A folding pair of links keeps each ring of a helicopter's swashplate in step, while the ring slides and tilts. Design the link that is hinged at both ends.

Its hinge axes are parallel and 105 mm apart. At each end it receives a tongue 19.9 mm thick with an 8 mm hole: one tongue reaches 10 mm past its hole and is 22 mm high, the other reaches 11 mm and is 28 mm high. Both must be able to swing. The hinge pins are shoulder screws, 8 mm across with a 30 mm shoulder and an M6 thread 11 mm long.

Take 500 N along the hinge axes, acting at the far end of the pair, up to 195 mm from the first hinge. The joint works with every turn, at 522 rpm, out in the weather. A helicopter has four of these; we make 30 helicopters a year.

The side load is what matters. At 195 mm it twists the first hinge with 98 N m, so the link needs two cheeks set well apart. They are 10 mm thick with 20 mm between them. Their middles are then 30 mm apart, and each carries 3.3 kN. Beside an 8 mm hole in the 18 mm depth, 100 mm² remain, which gives 33 MPa.

The link is milled from 7075, which still needs anodising against weather. Both ends are forks, open to 23 mm behind the hinge. The larger tongue needs under 18 mm to swing.

A 30 mm shoulder spans one cheek and the tongue exactly. With the other cheek tapped M6, the screw would need no nut, but such a hinge is too weak: the shoulder stops at the tapped cheek, whose 3.3 kN hangs on the screw's 4.6 mm neck. Acting at the middle of the engaged thread, 6.3 mm from the shoulder, it bends the neck to some 2,100 MPa, and a 12.9 screw breaks at 1,220 MPa. So both cheeks are reamed to 8.03 mm, and the 8 mm shank takes the bending, at some 400 MPa. That needs a longer screw than the brief's: whoever specifies the hinge pins is asked for a 40 mm shoulder with the same thread, and for a washer and an M6 lock nut on each. These take up 9.6 mm of the thread's 11 mm. Two cross webs, 10 mm wide, tie the cheeks together. Between them a 39 mm window takes out metal that carries little. Slots and window share a 4.5 mm corner radius, so one cutter does all three.

The model, in CadQuery:

```python
"""Scissor link."""

import cadquery as cq

SCISSOR, SCISSOR_W, SCISSOR_T, KNUCKLE = 105, 40, 18, 20  # between pins; wide; thick; the tongue in each fork


def make_scissor_link():
    link = (
        cq.Workplane("XY", origin=(0, 0, -SCISSOR_W / 2))
        .center(SCISSOR / 2, 0)
        .slot2D(SCISSOR + SCISSOR_T, SCISSOR_T)
        .extrude(SCISSOR_W)
        .faces(">Z")
        .workplane(origin=(0, 0, 0))
        .pushPoints([(0, 0), (SCISSOR, 0)])
        .hole(8.03)  # reamed through both cheeks, so that the screw's shoulder bears in each
    )
    forks = (
        cq.Workplane("XY")
        .pushPoints([(0, 0), (SCISSOR, 0)])
        .box(46, 2 * SCISSOR_T, KNUCKLE)
        .edges("|Y")
        .fillet(4.5)
    )
    window = (
        cq.Workplane("XY", origin=(SCISSOR / 2, 0, 0))
        .box(SCISSOR - 66, 2 * SCISSOR_T, KNUCKLE)
        .edges("|Y")
        .fillet(4.5)
    )
    return link.cut(forks).cut(window)


result = make_scissor_link()
```
